- Core of a toy car's driven wheel. The owner pulls the wheel off by hand to clear hair, wanted at 10 to 20 N.
- Datum: the car's middle on the axle, z outward; mm.
- Shaft, steel: 2 mm square, its corners rounded to Ø2.5, from z 21.5 to 27, then Ø2 to z 31.1, with a groove Ø1.2 from z 29 to 30.1.
- Bearing boss: Ø5, ends at z 21.1. Car's side: z 20.
- Tyre: soft, domed; inside radius 15.4 relaxed, to be stretched 2.5 %. Its lip, inner radius 14, hooks behind z 22.6; its outer hole has radius 7.2.
- Cap: skirt radius 5.8, seat z 31.5. Its two opposite hooks, 3 wide, catch at z 22.5, reaching radius 6.15.
- Loads: 30 N down at z 23; torque 15 mN·m.
- Hair and dust; 400,000 a year.

The wheel must drive firmly yet pull off, so the two jobs are kept apart. A 2.1 mm square socket takes the torque over about 4 mm. Two fingers, 1 mm thick and 1.2 mm wide, snap into the shaft's groove. A 35° ramp lets them out again, at an estimated 12 to 18 N.

Each finger bends 0.35 mm over 3.5 mm, a strain of about 4 %. That rules out ABS. Acetal is chosen, and its life over many wheel changes is still to be tested.

The tyre sits on a dome 1.5 mm thick, stiffened by six ribs. A central well takes the cap, and two windows in its 1.3 mm floor let the hooks catch beneath.

A collar reaches in to z 20.5 round the bearing boss. It overlaps the boss by 0.6 mm and hinders hair on its way to the shaft. The gap round the boss is 0.3 mm, so single hairs can still get in, and are cleared with the wheel off.

Every face draws along the axle, so the injection mould needs no slides. Where the well's wall stands 1.8 mm proud of the dome, its outside narrows from radius 6.92 at the dome to 6.9 at z 31.5. Were it to widen by the same 0.02 mm, it would stand against the draw of the outer mould half.

CAD program (build123d, mm):

```python
"""Hub."""

import math
from build123d import *

DRAFT = 0.6  # degrees, on ribs, bosses and pockets
SLOPE = math.tan(math.radians(DRAFT))
FIT = 0.1
BODY_SIDE = 20
BARB = 0.35
TYRE_R = 19
TREAD = 23
TYRE_DOME = 10.5
TYRE_FULL = 2.2
TYRE_T = 3.2
HUB_IN = 22.6
HUB_T = 1.5
CAP_R = 7.2
WELL_R = 5.9
CAP_SEAT = 31.5
CAP_SKIRT = 28.5
CAP_HOOK_WIDE = 3
SQUARE = 2
SQUARE_FROM = 21.5
SOCKET_TO = 26
DETENT_FROM = 29
DETENT_TO = 30.1
FINGER_WIDE = 1.2
FINGER_RAMP = 35
FINGER_CREST, FINGER_LAND = DETENT_TO - (BARB + FIT / 2) / math.tan(math.radians(FINGER_RAMP)), 0.1
BEARING_D = 5
LOW = (Align.CENTER, Align.CENTER, Align.MIN)


def polar(radius, degrees):
    return radius * math.cos(math.radians(degrees)), radius * math.sin(math.radians(degrees))


def rib(x0, x1, y0, y1, tip, root):
    """A drafted block along z, with these sizes at its tip."""
    grow = 2 * SLOPE * abs(tip - root)
    with BuildPart() as block:
        with BuildSketch(Plane(((x0 + x1) / 2, (y0 + y1) / 2, root), (1, 0, 0), (0, 0, tip - root))):
            Rectangle(abs(x1 - x0) + grow, abs(y1 - y0) + grow)
        extrude(amount=abs(tip - root), taper=DRAFT)
    return block.part


def boss(x, y, d, tip, root):
    """A drafted post or core pin along z, with this diameter at its tip."""
    with BuildPart() as post:
        with Locations(Plane((x, y, root), (1, 0, 0), (0, 0, tip - root))):
            Cone(d / 2 + SLOPE * abs(tip - root), d / 2, abs(tip - root), align=LOW)
    return post.part


def turned(*points):
    """A solid of revolution about z through (radius, z) corners."""
    with BuildPart() as solid:
        with BuildSketch(Plane.XZ):
            with BuildLine():
                Polyline(*points, close=True)
            make_face()
        revolve(axis=Axis.Z)
    return solid.part


def dome(turn, depth=0.0):
    """Radius and z on the tyre's dome, from the tread (0) to the axis (90 degrees), at a depth under it."""
    c, s = polar(1, turn)
    return (TYRE_R - depth) * abs(c) ** (2 / TYRE_FULL), TREAD + (TYRE_DOME - depth) * abs(s) ** (2 / TYRE_FULL)


def dome_to(radius, depth=0.0, count=8):
    """Points on the dome from the tread in to this radius."""
    last = math.degrees(math.acos((radius / (TYRE_R - depth)) ** (TYRE_FULL / 2)))
    return [dome(last * k / count, depth) for k in range(count + 1)]


def under_dome(depth, radius, low, tight=0.0):
    """The solid below the dome at this depth, flat inside the radius, down to z = low; tight is the share by which it is narrower."""
    points = [(r * (1 - tight), z) for r, z in dome_to(radius, depth)]
    with BuildPart() as solid:
        with BuildSketch(Plane.XZ):
            with BuildLine():
                Spline(*points)
                Polyline(points[-1], (0, points[-1][1]), (0, low), (points[0][0] + 0.02, low), points[0])
            make_face()
        revolve(axis=Axis.Z)
    return solid.part


floor, flat, barb, collar = HUB_IN + 1.3, (SQUARE + FIT) / 2, SQUARE / 2 - BARB, BEARING_D / 2 + 0.3
with BuildPart() as hollow:
    add(under_dome(TYRE_T + HUB_T, WELL_R, HUB_IN - 1))
    add(boss(0, 0, 2 * CAP_R - 0.3, HUB_IN - 1, CAP_SEAT), mode=Mode.SUBTRACT)
    with PolarLocations(0, 6, start_angle=30):
        add(rib(WELL_R, TYRE_R, -0.6, 0.6, HUB_IN + 0.5, CAP_SEAT), mode=Mode.SUBTRACT)
with BuildPart() as windows:  # for the cap's hooks
    add([rib(side * (collar + 1.2), side * CAP_R, -CAP_HOOK_WIDE / 2 - 0.2, CAP_HOOK_WIDE / 2 + 0.2, HUB_IN - 0.5, floor) for side in (-1, 1)])
    Cylinder(WELL_R - 0.1, 2 * floor, mode=Mode.INTERSECT)
with BuildPart() as hub:
    add(under_dome(TYRE_T, CAP_R - 1, HUB_IN))
    add(hollow.part, mode=Mode.SUBTRACT)
    add(turned((0, SQUARE_FROM), (collar, SQUARE_FROM), (collar, BODY_SIDE + 0.5), (collar + 1, BODY_SIDE + 0.5), (collar + 1.1, HUB_IN),
               (CAP_R - 0.2, HUB_IN), (CAP_R - 0.3, CAP_SEAT), (0, CAP_SEAT)))  # well, narrower at its top so that it draws, and the collar that hinders hair
    add(turned((0, CAP_SEAT), (WELL_R + 0.3, CAP_SEAT), (WELL_R, CAP_SEAT - 0.3), (WELL_R, CAP_SKIRT), (WELL_R - 0.1, floor), (0, floor)), mode=Mode.SUBTRACT)
    add(windows.part, mode=Mode.SUBTRACT)
    add(boss(0, 0, 4.8, SOCKET_TO, floor))
    with BuildSketch(Plane.XY.offset(SQUARE_FROM)):
        Rectangle(2 * flat, 2 * flat)
    extrude(amount=SOCKET_TO - SQUARE_FROM, mode=Mode.SUBTRACT)
    add(turned((0, SQUARE_FROM), (flat + 0.5, SQUARE_FROM), (flat - 0.1, SQUARE_FROM + 0.45), (0, SQUARE_FROM + 0.45)), mode=Mode.SUBTRACT)
    with BuildSketch(Plane.YZ):  # two fingers snap into the shaft's groove, with a ramp each way
        with BuildLine():
            Polyline((flat, SOCKET_TO), (flat + 1, SOCKET_TO), (flat + 0.9, DETENT_TO), (flat, DETENT_TO), (barb, FINGER_CREST), (barb, FINGER_CREST - FINGER_LAND), (flat, DETENT_FROM), close=True)
        make_face()
        mirror(about=Plane.YZ)
    extrude(amount=FINGER_WIDE / 2, both=True)

result = hub.part
```
